At each end of a drone's motor track, two upright rails must be tied together and held to the guard plate. One small bracket does both. Origin: on the plate, midway between the rails; x across, y towards the track's middle, z away from the plate, in mm.
- Rails: inner faces at x = ±17.5, each 3 thick. An M3 x 8 countersunk screw comes through each at y 1, z 5.5.
- Plate: two M3 button-head screws, heads 5.7 across, enter posts at x = ±9, y 0.
- The bracket is pushed in between rails that already stand. One of them is still loose then and can give 0.3 outward; the screws draw it up.
- Load: 11 N of rotor thrust, shared by both rails.
- The plate's edge is 5 beyond the origin, on the side away from the track's middle.
- Quantity: 1,600 a year.

I make this a small channel, milled from 7075-T6 bar: a floor for the plate screws and an ear against each rail.

It is 35 mm wide to fill the space between the rails, 7.4 mm long and 8.5 mm high. The ears are 5 mm thick, which is just what an M3 x 8 screw has left after a 3 mm rail. That also leaves 0.65 mm beside each button head. The threads run across through both ears and are tapped in a jig.

The floor is 2 mm. Half the thrust, 5.5 N, acts 8.5 mm from a plate screw and gives 47 N mm. Beside the 3.4 mm hole 4 mm of width remains, or 2.7 mm³, so the stress is 18 MPa. A 0.5 mm chamfer round the bottom leads the bracket in between the rails.

CAD program (CadQuery, mm):

```python
"""End bracket."""

import cadquery as cq

END_POST_X = 9
M3 = 3
M3_CLEAR = 3.4
RAIL_IN = 17.5
END_SCREW_H = 5.5
END_SCREW_IN = 1
BRACKET_L, BRACKET_H, BRACKET_FLOOR, BRACKET_EAR = 7.4, 8.5, 2, 5
SEAT_CHAMFER = 0.5  # leads the bracket in between the rails
SIDES = (-1, 1)
UP = (True, True, False)


def both(x, y):
    return [(s * x, y) for s in SIDES]


channel = cq.Workplane("XY", origin=(0, 0, BRACKET_FLOOR)).box(
    2 * (RAIL_IN - BRACKET_EAR), 2 * BRACKET_L, BRACKET_H, centered=UP
)
post_holes = (
    cq.Workplane("XY")
    .pushPoints(both(END_POST_X, 0))
    .circle(M3_CLEAR / 2)
    .extrude(BRACKET_H, both=True)
)
end_screws = (
    cq.Workplane("YZ")
    .center(END_SCREW_IN, END_SCREW_H)
    .circle(M3 / 2)
    .extrude(RAIL_IN, both=True)
)

bracket = (
    cq.Workplane("XY")
    .box(2 * RAIL_IN, BRACKET_L, BRACKET_H, centered=UP)
    .faces("<Z")
    .edges()
    .chamfer(SEAT_CHAMFER)
    .cut(channel)
    .cut(post_holes)
    .cut(end_screws)
)

result = bracket
```
